Rear cover of a rotary actuator. A magnet turns inside it, and switch holders clamp outside. Datum: its front face, z rearward.
- Seat: a 34 mm ring with notches at 90°, 210° and 330° on a 29 circle, 5.4 wide and 3.8 deep, with M2.5 threads in their floors. Screw heads are 5 × 2.1.
- The magnet arm sweeps radius 6.1 up to z = 10.5. Switches outside must sense it.
- Holders stand behind z = 3.8 and grip a barrel 16 across that ends at z = 14.7.
- Inside its rim, clamping blocks slide all round between radii 4.2 and 6.9, standing on a floor at z = 13.1.
- An end cover seats at z = 16.7 on the axis. Its socket is 5.76 across and 0.8 deep, with one flat 2.48 from the axis. A 2.5 thread-forming screw reaches z = 11.
- Clamping is light. 20,000 a year.

The magnet must act through the wall and the loads are small, so I mould the cover in ABS.

The barrel's bore is 13 across at its inner end, clear of the magnet arm by 0.4, with a wall of about 1.5. A 1.4 floor closes it. Behind the floor an annular track, open to the rear, takes the clamping blocks between the rim and a low kerb.

The centre boss is 5.6 across. It has a flat at 2.4 that keys the end cover, and a 2 mm hole in which the screw forms 5.7 mm of thread. Its underside ends at z = 10.9, which clears the magnet arm by 0.4.

The flange is 3.8 thick but hollowed 2 deep from the front, which keeps its wall near the others and avoids sink marks. Three lugs reach down to the notch floors, directly under the screws. The screws then squeeze solid plastic and cannot bend the flange. Their seats are sunk to z = 1.3 and open outward.

The part in OpenSCAD (millimetres):

```openscad
// Main cover.

$fn = 96;

BODY_R = 17;
BODY_DRAFT = 0.7;  // the ring's outside tapers toward the front, and the lugs follow it
POCKET_DRAFT = 2;
MOULD_DRAFT = 0.6;
EDGE = 0.3;
LEAD_IN = 0.3;
BREAK = 0.2;
FILLET = 0.5;
BOLT_R = 14.5;  // three M2.5 flange screws on a 29 circle
BODY_SCREW_ANGLES = [90, 210, 330];
M2_5_CLEAR = 2.7;
NOTCH_W = 5.4;
NOTCH_H = 3.8;
LUG_PLAY = 0.15;
FLANGE_T = 3.8;
FLANGE_RECESS_R = 15.3;
FLANGE_RECESS_H = 2;
SEAT_W = 6.6;
SEAT_Z = 1.3;
SEAT_WALL = 1.3;
BARREL_R = 8;
BARREL_END = 14.7;
BARREL_BORE_R = 6.5;
BARREL_FLOOR = 11.7;
BARREL_WALL = 1.4;
TRACK_R = 6.9;  // the inner holding blocks stand on its floor and run between these radii
TRACK_INNER_R = 4.2;
TRACK_KERB_H = 0.8;
TRACK_FLOOR = BARREL_FLOOR + BARREL_WALL;
BOSS_R = 2.8;
BOSS_FLAT = 2.4;
BOSS_FROM = 10.9;
BOSS_END = 16.7;
BOSS_HOLE_D = 2;
CAP_SOCKET_H = 0.8;
eps = 0.01;

// How far a face that leans by the angle moves over the height.
function slope(height, angle) = height * tan(angle);

function unit(v) = v / norm(v);

// The arc that rounds corner p between its neighbours a and b.
function corner_arc(a, p, b, r, steps = 12) =
    let (
        u = unit(a - p),
        v = unit(b - p),
        half = acos(u * v) / 2,
        centre = p + unit(u + v) * r / sin(half),
        start = p + u * r / tan(half) - centre,
        from = atan2(start[1], start[0]),
        turn = -sign(cross(u, v)) * (180 - 2 * half)
    )
    [for (i = [0:steps]) let (t = from + turn * i / steps) centre + r * [cos(t), sin(t)]];

module bolt_circle(angles, z = 0) {
    for (a = angles)
        rotate(a) translate([BOLT_R, 0, z]) children();
}

// A half section in radius and height, to be revolved about z. A third number rounds that corner.
module profile(points) {
    n = len(points);
    flat = [for (p = points) [p[0], p[1]]];
    polygon([
        for (i = [0:n - 1])
            each len(points[i]) == 3
                ? corner_arc(flat[(i + n - 1) % n], flat[i], flat[(i + 1) % n], points[i][2])
                : [flat[i]]
    ]);
}

// A U that closes round a bolt and opens outward, along x.
// It has the given width at z_from, narrows down to z_to and runs on above z_from by eps.
module drafted_keyway(width, z_from, z_to, angle) {
    hull()
        for (x = [0, 6])
            translate([x, 0, z_to])
                cylinder(h = z_from - z_to + eps,
                         r1 = width / 2 - slope(z_from - z_to, angle),
                         r2 = width / 2 + slope(eps, angle));
}

// Three lugs below z = 0 that fill notches and end flush with the outside.
module lugs(angles, radius, height) {
    intersection() {
        bolt_circle(angles)
            drafted_keyway(NOTCH_W - 2 * LUG_PLAY, 0, -height, POCKET_DRAFT);
        rotate_extrude()
            profile([
                [0, 1],
                [radius - 1, 1],
                [radius, 0],
                [radius - slope(height + 1, BODY_DRAFT), -height - 1],
                [0, -height - 1]
            ]);
    }
}

// The barrel's outside at this height of the main cover.
function barrel_radius(z) = BARREL_R + slope(BARREL_END - z, MOULD_DRAFT);

// The three open seats of the flange screws.
module screw_seats() {
    bolt_circle(BODY_SCREW_ANGLES)
        drafted_keyway(SEAT_W, FLANGE_T, SEAT_Z, POCKET_DRAFT);
}

// The room inside flange and barrel, less the walls round the screw seats.
module cover_hollow() {
    mouth_r = BARREL_BORE_R + slope(BARREL_FLOOR - FLANGE_RECESS_H, MOULD_DRAFT);
    recess_mouth_r = FLANGE_RECESS_R + slope(FLANGE_RECESS_H, POCKET_DRAFT);
    difference() {
        rotate_extrude()
            profile([
                [0, -eps],
                [recess_mouth_r, -eps],
                [recess_mouth_r, 0],
                [FLANGE_RECESS_R, FLANGE_RECESS_H, FILLET],
                [mouth_r, FLANGE_RECESS_H, 2 * FILLET],
                [BARREL_BORE_R, BARREL_FLOOR, FILLET],
                [BOSS_R, BARREL_FLOOR, FILLET],
                [BOSS_R - EDGE, BOSS_FROM],
                [0, BOSS_FROM]
            ]);
        bolt_circle(BODY_SCREW_ANGLES)
            drafted_keyway(SEAT_W + 2 * SEAT_WALL, FLANGE_RECESS_H, -2 * eps, POCKET_DRAFT);
    }
}

kerb = TRACK_FLOOR + TRACK_KERB_H;

module cover_body() {
    rotate_extrude()
        profile([
            [0, 0],
            [BODY_R, 0],
            [BODY_R - slope(FLANGE_T - BREAK, 1), FLANGE_T - BREAK],
            [BODY_R - EDGE, FLANGE_T],
            [barrel_radius(FLANGE_T), FLANGE_T],
            [BARREL_R, BARREL_END],
            [TRACK_R, BARREL_END],
            [TRACK_R, TRACK_FLOOR],
            [TRACK_INNER_R, TRACK_FLOOR],
            [TRACK_INNER_R, kerb, EDGE],
            [BOSS_R + slope(BOSS_END - kerb, 1), kerb, FILLET],
            [BOSS_R, BOSS_END - LEAD_IN],
            [BOSS_R - LEAD_IN, BOSS_END],
            [0, BOSS_END]
        ]);
}

difference() {
    union() {
        difference() {
            cover_body();
            cover_hollow();
        }
        lugs(BODY_SCREW_ANGLES, BODY_R, NOTCH_H);  // they stand on the floors of the notches, under the screws
    }

    screw_seats();

    // flat on the boss
    translate([-BOSS_R, BOSS_FLAT, BOSS_END - CAP_SOCKET_H - 0.2])
        cube([2 * BOSS_R, 1, CAP_SOCKET_H + 0.2 + eps]);

    // screw holes
    bolt_circle(BODY_SCREW_ANGLES, -NOTCH_H - eps)
        cylinder(h = NOTCH_H + FLANGE_T + eps,
                 r1 = M2_5_CLEAR / 2 + slope(NOTCH_H + FLANGE_T + eps, MOULD_DRAFT),
                 r2 = M2_5_CLEAR / 2);

    // boss hole
    translate([0, 0, BOSS_FROM - eps])
        cylinder(h = BOSS_END - BOSS_FROM + 2 * eps,
                 r1 = BOSS_HOLE_D / 2 - slope(BOSS_END - BOSS_FROM + eps, MOULD_DRAFT),
                 r2 = BOSS_HOLE_D / 2 + slope(eps, MOULD_DRAFT));
}
```
